Under the soft cap of a decoy's hatch sits a second barrier, which carries the controls and holds the electronics below it. Datum: the ledge it closes on, on the hatch axis, z up.

- Ledge: bore 51.6 mm inside a 56 mm tube, with screw lugs at y = ±24 for 2.9 mm screws. A 2 mm sponge gasket is squeezed to 1.3 mm.
- Board: top face at z = −17.2, holes at x = ±22. Long 2.9 mm screws clamp it from above, with the 0.3 kg battery unit under it. Nylon washers of 7 × 0.5 mm under the heads seal these screws and those of the lugs.
- Rocker switch: snaps into a 13 × 19 mm hole in a 2 mm wall; bezel 15 × 21 mm, rocker 5.1 mm high.
- Charging jack: M8 thread, 10 mm head.
- Cap: underside at z = 12.8, its ring at radius 25.9 down to z = 6.5.

A boot on the cap must not press the switch. A 1.5 mm cord loop lifts the whole unit out. Splashes; 2,000 a year.

Everything here hangs from one flat disc, so it is a single ABS moulding: 55.4 mm across and 2 mm thick, which suits the switch's catches.

A rim of 51.2 mm drops into the ledge's bore and holds the gasket. Round the two lug screws, pads 1.3 mm high meet the tops of the lugs, which are level with the ledge, so the screws can't crush the sponge further.

Two posts, 6.4 mm thick and 18.5 mm long, reach the board. Their bores run right through for the long screws, and two mould pins meet halfway, which keeps the draft small.

The switch's hole is 8 mm to one side of the middle and the jack's 9 mm to the other. A wall 1.6 mm thick surrounds the rocker and stands 8.5 mm high, 3.4 mm above it. A cap that is trodden on lands on the wall after 1 mm.

Two 2 mm holes drilled through that wall, 8 mm apart, take the lifting cord.

The model, in build123d:

```python
"""Switch panel. Shuts the hull under the cap, and carries the main switch and the charging jack. Its rim holds the gasket, its posts the board and the battery unit. z = 0 is the disc's underside, 1.3 above the ledge; PANEL_Z and BOARD_Z count from the hatch's seat, 11.3 above the ledge."""

import math
from build123d import *

DRAFT, LOW_DRAFT = 1, 0.6
TAN, LOW_TAN = math.tan(math.radians(DRAFT)), math.tan(math.radians(LOW_DRAFT))
CLEAR = {2.2: 2.5, 2.9: 3.2, 3.5: 3.8}
BOSS_D = 6.4
LEAD_IN = 0.4
SQUEEZED = 1.3
SPACER_D = 6
PANEL_Z, PANEL_D, PANEL_T, PANEL_POST_X, PANEL_RIM, PANEL_RIM_DEEP = -10, 55.4, 2, 22, 1.5, 3.3
LEDGE_BORE = 51.6
PANEL_LUG_Y = 24
SWITCH_AT, SWITCH_HOLE, SWITCH_BEZEL, JACK_AT, JACK_D = (-8, 0), (12.9, 19.2), (15, 21), (9, 0), 8
GUARD_T, GUARD_HIGH, GUARD_PLAY = 1.6, 8.5, 0.5  # the wall round the rocker stands 3.4 over it, and bears the cap when that is pressed
GUARD_X = SWITCH_AT[0] + SWITCH_BEZEL[0] / 2 + GUARD_PLAY + GUARD_T
LOOP_Y = 4
LOOP_Z = 5.5
LOOP_HOLE_D = 2
BOARD_Z = -30.1
BOARD_T = 1.6
POST_LONG = PANEL_Z - BOARD_Z - BOARD_T
SIDES = (-1, 1)  # left, right
UP, DOWN = (Align.CENTER, Align.CENTER, Align.MIN), (Align.CENTER, Align.CENTER, Align.MAX)


def turned(points):
    """A solid of revolution about Z from (radius, z) corners; a third number rounds the corner."""
    with BuildPart() as solid:
        with BuildSketch(Plane.XZ) as profile:
            Polygon(*(p[:2] for p in points), align=None)
            for r, z, rounding in (p for p in points if len(p) == 3):
                fillet(profile.vertices().sort_by_distance((r, z, 0))[0], rounding)
        revolve(axis=Axis.Z)
    return solid.part


def boss(d, long):
    """A drafted post that hangs from z = 0."""
    return turned([(0, 0), (d / 2, 0), (d / 2 - long * TAN, -long), (0, -long)])


def post_bore(mouth):
    """Half of a post's bore, from its waist to one mouth."""
    r, waist = CLEAR[2.9] / 2 - 0.05, (PANEL_T - POST_LONG) / 2
    return turned([(0, waist), (r, waist), (r + abs(mouth - waist) * LOW_TAN, mouth), (0, mouth)])


def loop_holes():
    return [Pos(GUARD_X, s * LOOP_Y, PANEL_T + LOOP_Z) * Rot(0, 90, 0) for s in SIDES]


drilled = True

rim = LEDGE_BORE / 2 - 0.2
with BuildPart() as skirt:
    add(turned([(rim - PANEL_RIM, 0), (rim, 0), (rim - PANEL_RIM_DEEP * TAN, LEAD_IN - PANEL_RIM_DEEP), (rim - LEAD_IN, -PANEL_RIM_DEEP), (rim - PANEL_RIM + PANEL_RIM_DEEP * TAN, -PANEL_RIM_DEEP)]))
    with Locations((0, 0, -SQUEEZED)):  # over the lugs it is only as high as the squeezed gasket
        Box(BOSS_D + 1.5, PANEL_D, PANEL_RIM_DEEP, align=DOWN, mode=Mode.SUBTRACT)
    with BuildSketch():
        with GridLocations(0, 2 * PANEL_LUG_Y, 1, 2):
            Circle(SPACER_D / 2)
        Circle(rim - 0.5, mode=Mode.INTERSECT)
    extrude(amount=-SQUEEZED)
with BuildPart() as guard:
    with BuildSketch(Plane.XY.offset(PANEL_T)):
        with Locations(SWITCH_AT):
            RectangleRounded(*(size + 2 * (GUARD_PLAY + GUARD_T) for size in SWITCH_BEZEL), GUARD_PLAY + GUARD_T)
            RectangleRounded(*(size + 2 * GUARD_PLAY for size in SWITCH_BEZEL), GUARD_PLAY, mode=Mode.SUBTRACT)
    extrude(amount=GUARD_HIGH, taper=DRAFT)
    if drilled:
        with Locations(*loop_holes()):
            Cylinder(LOOP_HOLE_D / 2, 3 * GUARD_T, mode=Mode.SUBTRACT)
with BuildPart() as panel:
    Cone(PANEL_D / 2, PANEL_D / 2 - PANEL_T * TAN, PANEL_T, align=UP)
    add([skirt.part, guard.part])
    with GridLocations(2 * PANEL_POST_X, 0, 2, 1):
        add(boss(BOSS_D, POST_LONG))
    with BuildSketch(Plane.XY.offset(PANEL_T)):
        with Locations(SWITCH_AT):
            Rectangle(*SWITCH_HOLE)
        with Locations(JACK_AT):
            Circle(JACK_D / 2 + 0.1)
        with GridLocations(0, 2 * PANEL_LUG_Y, 1, 2):
            Circle(CLEAR[2.9] / 2)
    extrude(amount=-PANEL_T, mode=Mode.SUBTRACT)
    with BuildSketch():
        for s in SIDES:
            SlotCenterPoint((0, s * PANEL_D / 2), (0, s * PANEL_LUG_Y), CLEAR[2.9])
    extrude(amount=-SQUEEZED, mode=Mode.SUBTRACT)
    with GridLocations(2 * PANEL_POST_X, 0, 2, 1):
        add(post_bore(PANEL_T), mode=Mode.SUBTRACT)
        add(post_bore(-POST_LONG), mode=Mode.SUBTRACT)

result = panel.part
```
